We need a plate that guides the turning chest cushions of a wearable back support. It screws to the flat back of a plastic link half, a half disc of 48 mm radius; the datum is the disc's centre, with x away from the straight edge.

Three 6 mm studs ride through the plate, on a 31 mm radius at -38°, 0 and +38°. They must travel 20° each way and stop there. Behind the plate they stand on a bar 10 mm wide, in a groove in the link, and this bar must not pull through. In front, 10 mm bosses press on the plate with 45 N in all during a lift. Pilot holes for 2.9 mm tapping screws are at (7, ±41.5) and (42, 0). There is 1.9 mm between the link and the bosses.

The studs rub at every twist of the body, in dust and sweat. Yearly need: 500.

This is a flat guide with one curved slot, so laser-cut sheet does it without tooling. I take 5052-H32, 1.5 mm thick, which leaves 0.4 mm under the bosses. It stays bare, so the slot's edge, where the studs rub, must be checked for wear.

The slot follows the 31 mm radius and is 6.5 mm wide, 0.25 mm of play on each side of a stud. The 10 mm bar behind and the 10 mm bosses in front each overlap its edges by 1.75 mm a side, so nothing pulls through. The slot's end centres lie at ±57.5°; with the play, an outer stud stops at exactly 58°, which is its 38° plus the 20° of travel. No separate stop is needed.

The rim is 47.5 mm in radius, half a millimetre inside the link's edge, and the two corners are rounded to 1 mm. The 3.4 mm screw holes keep at least 3.5 mm of metal to the rim. The plate is symmetrical, so it fits either half.

The part in OpenSCAD (millimetres):

```openscad
// Track plate.

$fn = 96;

CUSHION_RANGE = 20;
SEAM = 0.15;
PRINT_PLAY = 0.25;
TRACK_R = 47.5;
TRACK_T = 1.5;
STUD_CIRCLE = 31;
STUD_STEP = 38;
TRACK_SCREWS = [[7, 41.5], [7, -41.5], [42, 0]];
STUD_D = 6;

eps = 0.01;

reach = STUD_STEP + CUSHION_RANGE - PRINT_PLAY / STUD_CIRCLE * 180 / PI;

function arc(r, from, to, n = 96) =
    [for (i = [0:n]) let (a = from + (to - from) * i / n) r * [cos(a), sin(a)]];

// Round-ended slot along an arc about the origin, from -angle to angle
module slot_arc(r, angle, width) {
    polygon(concat(
        arc(r + width / 2, -angle, angle),
        arc(r - width / 2, angle, -angle)
    ));
    for (a = [-angle, angle])
        rotate(a) translate([r, 0]) circle(d = width);
}

module half_disc() {
    offset(r = 1) offset(delta = -1)
        intersection() {
            circle(TRACK_R, $fn = 360);
            translate([SEAM, -TRACK_R - eps])
                square([TRACK_R, 2 * (TRACK_R + eps)]);
        }
}

linear_extrude(TRACK_T)
    difference() {
        half_disc();
        slot_arc(STUD_CIRCLE, reach, STUD_D + 2 * PRINT_PLAY);
        for (p = TRACK_SCREWS)
            translate(p) circle(1.7);
    }
```
